Where the belt leaves the oven's tunnel, flux, solder beads and small parts fall through the mesh. Below lie the gearmotor and the returning belt. Catch what falls, in something that one person can take out and wipe.

Base centre and underside are the origin; x runs with the belt, mm.

- Pit walls: y ±195.
- Ledges along both walls: top at z 112, from y ±169 outward, with an upright leg that reaches in to y ±193.5. M4 nuts at x 457 and 557, y ±178, which may be 0.7 out of place.
- Gearmotor top: z 105.
- Tunnel casing ends at x 432. Above it, a sill juts out to x 438 at z 170 and drips from its edge.
- Shaft bearings on both walls begin at x 588.5, higher up.
- The belt is 300 wide. It is slackened and raised for cleaning, but not opened.
- Three rods of 6 carry the belt, at y 0 and ±86. They reach out of the tunnel to x 564, where their ends come down to z 150. They lift out once the belt is slack.

400 a year.

The tray must reach under the sill's edge to catch its drips, yet come out upward between sill and bearings. That gap is 150.5 mm, so the tray is 146 long. In place it spans x 434 to 580 and lies 4 mm under the sill. Slid 6 mm toward the exit, it clears the sill by 2 and the bearings by 2.5, and lifts out once the belt's three rods are out of the way.

Across the pit it measures 382. That covers the belt with 41 mm to spare on each side and leaves 2.5 to each ledge's leg.

Its floor rests on the ledges, 7 mm above the gearmotor. The four screws are 28 mm outside the belt's edge, where a screwdriver gets at them from above. Their holes are 5.5 wide for M4, which takes up the ledges' error.

Lips 8 high keep beads and parts from rolling off, and stiffen the sheet. So 0.8 mm DC01 is enough, laser-cut, folded and powder-coated. The corners are relieved for folding, not sealed.

The part in CadQuery (millimetres):

```python
"""Drip tray. The origin is the middle of its underside, which lies at x 507, y 0, z 112 in the base."""

import cadquery as cq

THIN = 0.8  # the tray's sheet
PLATE = 5
CLEAR = {3: 3.4, 3.5: 4, 4: 4.5, 5: 5.5, 6: 6.6, 8: 8.4, 10: 11, 12: 13, 14: 14.5}  # clearance hole for each thread
PIT_W = 390
PIT_Y = PIT_W / 2
TRAY = (146, 382)
TRAY_LIP = 8
LEDGE_REACH = 17
LEDGE_SCREW_XS = (-50, 50)
TRAY_SCREWS = [(x, side * (PIT_Y - LEDGE_REACH)) for side in (-1, 1) for x in LEDGE_SCREW_XS]


def fold(plane, across, lip, t, length):
    """Folded channel, centred on the plane; bends have an inside radius of t."""
    x = across / 2
    return (
        cq.Workplane(plane)
        .moveTo(-x, lip)
        .lineTo(-x, 2 * t)
        .tangentArcPoint((-x + 2 * t, 0), relative=False)
        .lineTo(x - 2 * t, 0)
        .tangentArcPoint((x, 2 * t), relative=False)
        .lineTo(x, lip)
        .lineTo(x - t, lip)
        .lineTo(x - t, 2 * t)
        .tangentArcPoint((x - 2 * t, t), relative=False)
        .lineTo(-x + 2 * t, t)
        .tangentArcPoint((-x + t, 2 * t), relative=False)
        .lineTo(-x + t, lip)
        .close()
        .extrude(length / 2, both=True)
    )


def pan(size, lip, t):
    """A floor on z = 0 with its four edges folded up; the corners are relieved."""
    width, length = size
    return fold("XZ", width, lip, t, length - 6 * t).union(fold("YZ", length, lip, t, width - 6 * t))


def pierce(body, points, d, depth=PLATE):
    return body.cut(cq.Workplane("XY").pushPoints(points).circle(d / 2).extrude(depth, both=True))


tray = pan(TRAY, TRAY_LIP, THIN)
tray = pierce(tray, TRAY_SCREWS, CLEAR[5])  # M4, with room for the weldment's error

result = tray
```
